While the flask of our rotary evaporator turns in hot water, a cover has to keep steam and splashes in and the flask in view. The operator lifts it off by a knob with a 34 mm round base, glued on top.

Datum: bath centre, on the ledge that the cover stands on. The ledge lies in a recess 238 × 208 mm with 49 mm corner radii, 6 mm deep, long side left to right.

The flask comes in from the left on a shaft 30° below level. Its ball is 85 mm across, centred 8 mm left and 12 mm up. Its turning holder sweeps 58 mm across, square to the shaft, centred 92 mm left and 61 mm up. The head can also sit 17 mm lower, and a motor can raise it by up to 128 mm. The cover must lift away without touching the shaft.

Expect water at up to 99 °C and traces of ethanol and acetone vapour. 1,500 a year.

To see the flask through a cover that meets steam at 99 °C, I choose clear polycarbonate, injection moulded. Acetone attacks it, so splashes must be wiped off; I accept that as a weak spot. Steam is a second one: in hot moisture above about 60 °C polycarbonate slowly turns brittle and crazes, so the dome is a wearing part, to be replaced at the first fine cracks.

The foot is 236 × 206 mm and drops into the recess with 1 mm to spare all round. Above it the wall, about 2.5 mm thick, rises from 229 × 199 mm and closes in a smooth curve, which comes off the core easily. At 111 mm it ends in a flat of about 46 × 40 mm, enough for the knob's base.

The left end has a notch 92 mm high, open at the bottom, so the dome lifts off over the shaft. The holder's top reaches 61 + 29 × cos 30° = 86 mm, which leaves 5 to 6 mm above it. If the motor raises the head further than that with the dome still on, the holder catches the notch and lifts the hot dome by its left end. A higher notch would not cure this, as the flask would then lift the dome from inside. The dome must therefore come off before the head goes up, and a label at the raise button has to say so. The notch widens from 64 mm at the top to 70 mm at the foot. This gives about 4 mm beside the holder and lets the core draw downward. About 19 mm of height remains above the notch to join the two sides.

CAD program (build123d, mm):

```python
"""Dome."""

from functools import cache
from itertools import pairwise
from math import acos, hypot, sin, tan
from build123d import *

def corners(x, y): return [(-x, -y), (x, -y), (x, y), (-x, y)]


DOME, DOME_H, DOME_WALL, DOME_FLANGE, DOME_FULL = (229, 199, 48), 112, 2.5, 3.5, 2.55
DOME_NOTCH, DOME_NOTCH_H = 64, 92
CUT = Mode.SUBTRACT


def rounded(points):
    """Corners (x, y, radius) become arcs (x, y, mid x, mid y)."""
    out = []
    for k, point in enumerate(points):
        if len(point) != 3:
            out.append(tuple(point))
            continue
        p, r = Vector(*point[:2]), point[2]
        u, v = ((Vector(*points[j % len(points)][:2]) - p).normalized() for j in (k - 1, k + 1))
        half = acos(u.dot(v)) / 2
        a, m, b = p + u * (r / tan(half)), p + (u + v).normalized() * (r / sin(half) - r), p + v * (r / tan(half))
        if not out or hypot(a.X - out[-1][0], a.Y - out[-1][1]) > 1e-6:
            out.append((a.X, a.Y))
        out.append((b.X, b.Y, m.X, m.Y))
    return out


def outline(points):
    points = rounded(points)
    return Face(Wire([Edge.make_three_point_arc(a[:2], b[2:], b[:2]) if len(b) == 4 else Edge.make_line(a[:2], b[:2])
                      for a, b in pairwise(points + [points[0][:2]]) if hypot(a[0] - b[0], a[1] - b[1]) > 1e-6]))


def prism(face, plane, length, taper=0):
    with BuildPart() as body:
        with BuildSketch(plane):
            add(face)
        extrude(amount=length, dir=plane.z_dir, taper=taper)
    return body.part


def oblong(size, grow=0):
    w, h, r = size
    return outline([(x, y, r + grow) for x, y in corners(w / 2 + grow, h / 2 + grow)])


DOME_LEVELS = (0, 0.2, 0.4, 0.55, 0.7, 0.8, 0.88, 0.94, 0.975, 0.993)


@cache
def dome_form(wall):
    """Rounded oblongs that shrink along a full ellipse, up to the flat under the knob."""
    with BuildPart() as form:
        for level in DOME_LEVELS:
            k = (1 - level ** DOME_FULL) ** (1 / DOME_FULL) * (1 - 0.03 * level)
            w, h = ((side - 2 * wall) * k for side in DOME[:2])
            with BuildSketch(Plane.XY.offset(level * (DOME_H - wall))):
                RectangleRounded(w, h, h * (DOME[2] / DOME[1] + 0.22 * level))
        loft()
    return form.part


def dome_notch():
    half = DOME_NOTCH / 2
    return prism(outline([(-half - 3, -1), (half + 3, -1), (half, DOME_NOTCH_H, 20), (-half, DOME_NOTCH_H, 20)]), Plane.YZ.offset(-40), -100)


with BuildPart() as dome:
    add(dome_form(0))
    add(prism(oblong(DOME, DOME_FLANGE), Plane.XY, DOME_WALL, 3))
    add(dome_form(DOME_WALL), mode=CUT)
    add(dome_notch(), mode=CUT)

result = dome.part
```
